Between a moulded cover and the painted left side, seen from behind, of a robot arm's wrist fork a gap of 0.95 mm remains, set by the cover's screw bosses, and this part keeps dust out of it indoors. The cover's rim is 2 mm thick and follows an outline that, from the wrist axis with x forward and z up, runs through (-128, -35), (-51, -35), (-28, -26), (24, -22.5), (24, 22.5), (-33, 26), (-72, 45), (-102, 37) and (-128, 37), with rounded corners; at the rear edge a tongue of the cover, 10 mm wide and centred on z = 0, passes through the gap into a pocket in the fork's side, which is 17 mm wide, 2.45 mm deep, open to the rear and reaches 5.5 mm in from the edge. The thin cover must not bow between its four screws, it comes off for service, and 800 sets are built a year.

A thin cover on four screws can't press hard, so the seal has to be very soft. I use open-celled foam, 1.5 mm thick, squeezed to 0.95 mm, which is 37 %. At about 4 kPa over the roughly 400 × 2 mm under the rim, the strip pushes back with only some 3 N.

The strip follows the outline and is 3.1 mm wide, so the 2 mm rim still lands on it if it is stuck on slightly off. At the rear edge it is open: its two ends stand 10.2 mm apart and lie against the tongue's sides. With the fork's pocket 17 mm wide, the last 3.4 mm of each end would hang over it, where nothing squeezes the foam and dust can pass under it beside the tongue. I'm therefore asking the fork's designer to narrow the pocket to 11 mm, which leaves only 0.4 mm of each end over it, and to lengthen it from 5.5 to 7 mm so that its rounded corners still clear the tongue as the cover slides in. Even then a slit stays open round the tongue inside the pocket, 0.5 mm at each side and 0.4 mm underneath, where the strip can't reach. Stiff silicone grease, smeared round the tongue each time the cover goes on, must fill it.

It is cut on a steel-rule die from self-adhesive sheet. The adhesive goes on the fork, so the gasket stays there when the cover comes off. The outline isn't symmetrical, so the blank must be cut with the adhesive on the correct side.

CAD program (build123d, mm):

```python
"""Wrist cable gasket. The origin is on the wrist axis, x points forward and y down; the adhesive is on z = 0, the fork's side."""

from build123d import *

FOREARM = 318
ELBOW_FRONT = 49
FOREARM_END = 131
COLLAR_T = 10
WRIST_REAR = ELBOW_FRONT + FOREARM_END + COLLAR_T - FOREARM
WRIST_SIDE = [(-51, -35, 20), (-28, -26, 60), (24, -22.5, 22), (24, 22.5, 22), (-33, 26, 70), (-72, 45, 20), (-102, 37, 60)]
WRIST_REAR_Z = (-35, 37)
HOOK_W = 10
GASKET_T = 1.5
GASKET_W = 3.1


def corners(width, height, centre=(0, 0)):
    return [(centre[0] + i * width / 2, centre[1] + j * height / 2) for i, j in ((1, 1), (-1, 1), (-1, -1), (1, -1))]


def outline(points):
    """A polygon, anticlockwise; a third number rounds that corner."""
    with BuildSketch() as sketch:
        Polygon(*[p[:2] for p in points], align=None)
        for x, y, radius in (p for p in points if len(p) == 3):
            fillet(sketch.vertices().sort_by_distance((x, y, 0))[0], radius)
    return sketch.face()


def machine(features):
    """Cuts the features from the part that is being built."""
    for feature in features:
        add([solid.moved(feature.plane.location) for solid in feature.removes()], mode=Mode.SUBTRACT)


def wrist_outline(inset=0, back=WRIST_REAR):
    side = outline([(back, WRIST_REAR_Z[0], 3.5), *WRIST_SIDE, (back, WRIST_REAR_Z[1], 3.5)])
    return Face(side.outer_wire().offset_2d(-inset)) if inset else side


def gasket_flat(shape):
    """A self-adhesive dust seal under a cover's rim. The bosses set its squeeze; the foam is open-celled and soft (4 kPa)"""
    return Face(shape().outer_wire(), [shape(GASKET_W).outer_wire()])


def wrist_gasket_flat():
    """Its two ends lie against the cover's tongue."""
    with BuildSketch() as flat:
        add(gasket_flat(wrist_outline))
        add(outline(corners(4 * GASKET_W, HOOK_W + 0.2, (WRIST_REAR, 0))), mode=Mode.SUBTRACT)
    return flat.face()


shape = wrist_gasket_flat().mirror(Plane.XZ)
thickness = GASKET_T
cuts = ()

with BuildPart() as plate:
    extrude(shape, thickness, dir=(0, 0, 1))
    machine(cuts)

result = plate.part
```
